- One half of the cover under a patient table's moving head; the other half meets it at y = 0.
- Datum: the column's pivot axis; z up from the undersides of two carrier plates. This half lies at y < 0.
- M5 threads face down at x = −232 and 255, y = −138.5.
- The carrier's underside rises by 36 from x = −262 to −370.
- Column sleeve passing through: x ±201.5, y to −193.
- A cross beam, underside at z = 63, spans the table from x = −370 to −308.
- A hood's skirt hangs at y = −244, down to z = 86.
- A box adjoins at x = 303. A lead of 11 passes at x = −372, y = 0.
- Wiped daily, knocked by knees.
- 100 a year.

The cover is a shallow tub about 700 long with a large hole in its floor. Vacuum-formed ABS, 3 mm thick, needs only a one-sided tool, which suits 100 a year, and it survives knocks and wiping. The walls lean 3° so that it leaves the tool.

The side reaches y = −242 at the rim, which stands at z = 91. The hood's skirt overlaps it by 5 mm, so spilt liquid runs down outside. At the front the rim drops by 30 to pass under the cross beam, and the floor slopes up with the carrier. But the hood begins only at x = −306, and between the front wall and the beam the tub is open upward over a width of 27 mm: liquid that falls in there runs down the slope to the column sleeve. The front wall can't close up to the beam, because the lead comes up there. So the beam's designer is asked for a drip strip of 2 mm aluminium sheet, 500 long, bonded along the beam's front face, which slopes out over the front wall to x = −404 and hangs down to z = 56, 5 mm below the rim there and 2 mm in front of the wall. The slit of 2 mm between the beam and the hood's front edge lets liquid onto the same slope, and the hood's designer is asked to have it sealed with silicone once the hood is on. The cover keeps liquid out only with both the drip strip and this seal, and the table has neither yet.

The opening clears the sleeve by 2 mm at its ends and 4 mm at its side. A half-slot at the seam lets the lead through, so the cover comes off without unplugging it. The rear is trimmed open at x = 301, and two M5 screws from below hold the cover.

The model, in build123d:

```python
"""Head cover. x and y are the brief's, but z counts from the room's floor: the brief's z = 0 is 692 here."""

import math
from dataclasses import dataclass, replace
from functools import cache
from build123d import *

COLUMN_X = 1815
TABLE = Pos(COLUMN_X, 0, 0)
X, Y, Z = Vector(1, 0, 0), Vector(0, 1, 0), Vector(0, 0, 1)
CUT = Mode.SUBTRACT
BOTH = (-1, 1)
FAR = 3000  # longer than any cover
ALL = (-FAR, FAR)
WALL, DRAFT = 3, 3  # formed ABS covers
SEAM = 0.4  # half the gap between two covers


def plan(z=0):
    """Sketch plane (x, y); it extrudes upward."""
    return Plane.XY.offset(z)


def side(y=0):
    """Sketch plane (x, z); it extrudes toward -y."""
    return Plane.XZ.offset(-y)


def leg(r, other):
    """The second leg of a right triangle."""
    return math.sqrt(r * r - other * other)


def rect(u0, u1, v0, v1, r=0):
    return [(u0, v0, r), (u1, v0, r), (u1, v1, r), (u0, v1, r)]


def set_in(corners, inset):
    """Anticlockwise corners moved inward, so that every side and rounding keeps that distance."""

    def inside(a, b, p):
        """How far p lies within the side from a to b, and the way inward there."""
        start, run = Vector(a[:2]), Vector(b[:2]) - Vector(a[:2])
        left = Z.cross(run).normalized()
        if not a[3]:
            return (p - start).dot(left), left
        sign = math.copysign(1, a[3])
        spoke = start + run / 2 + left * sign * leg(a[3], run.length / 2) - p
        return a[3] - sign * spoke.length, spoke.normalized() * sign

    moved = []
    for before, here, after in zip(corners[-1:] + corners[:-1], corners, corners[1:] + corners[:1]):
        p = Vector(here[:2])
        for _ in range(6):
            (d, m), (e, n) = inside(before, here, p), inside(here, after, p)
            turn = m.cross(n).Z
            p += (Z.cross(m) * (inset - e) - Z.cross(n) * (inset - d)) / turn
        moved.append((p.X, p.Y, *(r and r - math.copysign(inset, sign) for r, sign in ((here[2], turn), (here[3], 1)))))
    return moved


def outline(corners, plane=Plane.XY, inset=0):
    """A sketch through corners (u, v, corner radius, radius of the side that follows: + turns left, - right)."""
    corners = [(*c, 0, 0)[:4] for c in corners]
    if inset:
        corners = set_in(corners, inset)
    with BuildSketch(plane) as sketch:
        with BuildLine():
            for a, b in zip(corners, corners[1:] + corners[:1]):
                RadiusArc(a[:2], b[:2], -a[3]) if a[3] else Line(a[:2], b[:2])
        make_face()
        for u, v, r, _ in corners:
            if r:
                fillet(sketch.vertices().sort_by_distance((u, v, 0))[0], r)
    return sketch.sketch


def drafted(corners, rim, depth, inset=0, angle=DRAFT):
    """A prism on the plane rim whose sides lean in."""
    with BuildPart() as body:
        extrude(outline(corners, rim, inset), depth, dir=rim.z_dir)
        draft([f for f in body.faces() if abs(f.normal_at().dot(rim.z_dir)) < 0.5], rim, angle)
    return body.part


def block(x0, x1, y0, y1, z0, z1, r=0, mode=Mode.ADD):
    """A block with upright corners of radius r."""
    slab(rect(*sorted((x0, x1)), *sorted((y0, y1)), r), plan(min(z0, z1)), abs(z1 - z0), mode)


def rod(d, start, way, length, mode=Mode.ADD):
    with Locations(Plane(start, z_dir=way)):
        Cylinder(d / 2, length, align=(Align.CENTER, Align.CENTER, Align.MIN), mode=mode)


def slab(corners, plane, thickness, mode=Mode.ADD):
    extrude(outline(corners, plane), thickness, dir=plane.z_dir, mode=mode)


@dataclass(frozen=True)
class Cover:
    """A formed cover: the skin of form(0) over form(WALL), drawn from the plane rim. Outlines are in that plane's (u, v)."""

    form: object
    rim: Plane
    box: tuple = (*ALL, *ALL, *ALL)  # the straight trim
    cuts: tuple = ()  # outlines of what is cut off through the whole depth
    windows: tuple = ()  # outlines of openings in the face
    notches: tuple = ()  # (outline, depth) of openings in the rim
    scoops: tuple = ()  # (u, v, radius) of half-round openings in a wall that runs along v


def shell(cover):
    add(cover.form(0))
    add(cover.form(WALL), mode=CUT)
    block(*cover.box, mode=Mode.INTERSECT)
    for corners, depth in (*((c, FAR) for c in (*cover.cuts, *cover.windows)), *cover.notches):
        slab(corners, cover.rim.offset(-1), depth + 1, CUT)
    for u, v, r in cover.scoops:
        rod(2 * r, cover.rim.from_local_coords((u - 30, v)), cover.rim.x_dir, 60, CUT)


def near_half(x=ALL, z=ALL):
    return (*x, -FAR, -SEAM, *z)


CLEAR = {3: 3.4, 4: 4.5, 5: 5.5, 6: 6.6, 8: 9, 10: 11, 12: 13.5, 16: 16.5, 22: 22.5}  # ISO 273 up to M12
COUNTERBORE = {3: 6.5, 4: 8.2, 5: 9.8, 6: 11.2, 8: 14.5, 10: 17.5, 12: 20.5}


@dataclass(frozen=True)
class Screws:
    """Like threaded parts. Each place is the middle of the face that bears on the work, z pointing out of it; grip is what the shank passes before its thread begins."""

    name: str
    kind: str
    d: int
    length: float
    grip: float
    places: list
    frame: Location = None
    sunk: float = 0
    height: float = 0  # of a post, a buffer or a stop pin

    def on(self, *places):
        """The same pattern at each of these places."""
        return replace(self, places=product_of(places, self.places))

    def seen_from(self, place):
        return self.on(place.inverse())

    def called(self, name, frame):
        return replace(self, name=name, frame=frame)


def spots(way, points):
    return [Location(Plane(p, z_dir=way)) for p in points]


def product_of(outer, inner):
    return [a * b for a in outer for b in inner]


def row(count, pitch, middle=0):
    return [middle + (k - (count - 1) / 2) * pitch for k in range(count)]


def bore(places, profile):
    """Cuts the hole whose (r, z) profile is given at each place."""
    cutter = revolve(outline([(0, profile[0][1]), *profile, *([(0, profile[-1][1])] if profile[-1][0] else [])], Plane.XZ), Axis.Z, mode=Mode.PRIVATE)
    with Locations(*places):
        add(cutter, mode=CUT)


def clearance(*sets, over=1):
    for s in sets:
        r, seat = CLEAR[s.d] / 2, COUNTERBORE.get(s.d, 0) / 2
        bore(s.places, [*([(seat, s.sunk + over), (seat, 0), (r, 0)] if s.sunk else [(r, over)]), (r, -s.grip - over)])


@dataclass(frozen=True)
class Guide:
    """A profile rail along x, its foot on z = 0. A flanged block is screwed from the rail's side, and its rail is tapped from below.

    Rails are sold with holes every 60; at a pitch of 120 every second one is left empty and undrawn
    """

    width: float
    rail_height: float
    height: float
    block_length: float
    block_width: float
    holes: tuple
    bolt: int
    length: float
    pitch: float
    flanged: bool = True

    def rail_screws(self, name="", frame=None, grip=10, sunk=0):
        along = row(int((self.length - 20) // self.pitch) + 1, self.pitch)
        if self.flanged:
            return Screws(name, "cap", self.bolt, 5 * round((grip + 9) / 5), grip, spots(-Z, [(x, 0, -grip) for x in along]), frame, sunk)
        return Screws(name, "cap", self.bolt, 20, 10, [Pos(x, 0, 10) for x in along], frame, self.rail_height - 10)

    def block_screws(self, name="", frame=None, grip=10, sunk=0):
        way, z = (-Z, self.height - 10) if self.flanged else (Z, self.height + grip)
        points = [(a * self.holes[0], b * self.holes[1], z) for a in BOTH for b in BOTH]
        return Screws(name, "cap", self.bolt, 20 if self.flanged else 16, grip, spots(way, points), frame, sunk)


COLUMN_SIDE = 200
COLUMN_GUIDE = Guide(23, 22, 36, 96, 70, (22.5, 28.5), 6, 566, 60)
GROOVE = 2.5
WING_Y, WING_THICKNESS, WING_LOW = COLUMN_SIDE / 2 + COLUMN_GUIDE.height - 2 * GROOVE, 15, 692
UPPER_SLEEVE = (201.5, 193, 280, 691.5)
HEAD_HALF, HEAD_Z, HEAD_X = 242, (WING_LOW - WALL, 783), (-402, 301)
BEDS_X = (-339, 376)
BED_HALF = 31
BED_Z = (755, 828)
LEAD_X = -372
WING_MIDDLE = WING_Y + WING_THICKNESS / 2
HEAD_COVER_SCREWS = Screws("Head cover screw", "button", 5, 10, WALL, spots(-Z, [(x, a * WING_MIDDLE, HEAD_Z[0]) for a in BOTH for x in (-232, 255)]), TABLE)


def make_cover(cover, *screws):
    """A formed shell with its screw holes."""
    with BuildPart() as piece:
        shell(cover)
        clearance(*screws)
    return piece.part


HEAD_RIM = Plane((0, 0, HEAD_Z[1]), X, -Z)


@cache
def head_form(inset):
    (low, high), (nose, rear) = HEAD_Z, HEAD_X
    profile = [(nose, high + 9), (nose + 3, 733, 18), (-268, low, 60), (rear + 30, low, 16), (rear + 36, high + 9)]
    with BuildPart() as body:
        extrude(outline(profile, side(FAR), inset), 2 * FAR, dir=-Y)
        add(drafted(rect(nose - 50, rear + 90, -HEAD_HALF, HEAD_HALF), HEAD_RIM, high - low + 9, inset), mode=Mode.INTERSECT)
        fillet([e for f in body.faces() if abs(f.normal_at().Y) > 0.9 for e in f.edges() if e.center().Z < high - 1], 9 - inset)
    return body.part


# The drip strip asked for on the cross beam is to hang in front of the front wall, from x = -404 to -402 and down to z = 748
HEAD_COVER = Cover(
    head_form, HEAD_RIM, near_half((-FAR, HEAD_X[1])), windows=[rect(-UPPER_SLEEVE[0] - 2, UPPER_SLEEVE[0] + 2, -40, UPPER_SLEEVE[1] + 4, 24), rect(LEAD_X - 12, LEAD_X + 12, -40, 12, 11)],
    notches=[(rect(HEAD_X[0] - 30, BEDS_X[0] + BED_HALF + 2, -30, HEAD_HALF + 30), HEAD_Z[1] - BED_Z[0] + 2)],
)  # fmt: skip

result = make_cover(HEAD_COVER, HEAD_COVER_SCREWS)
```
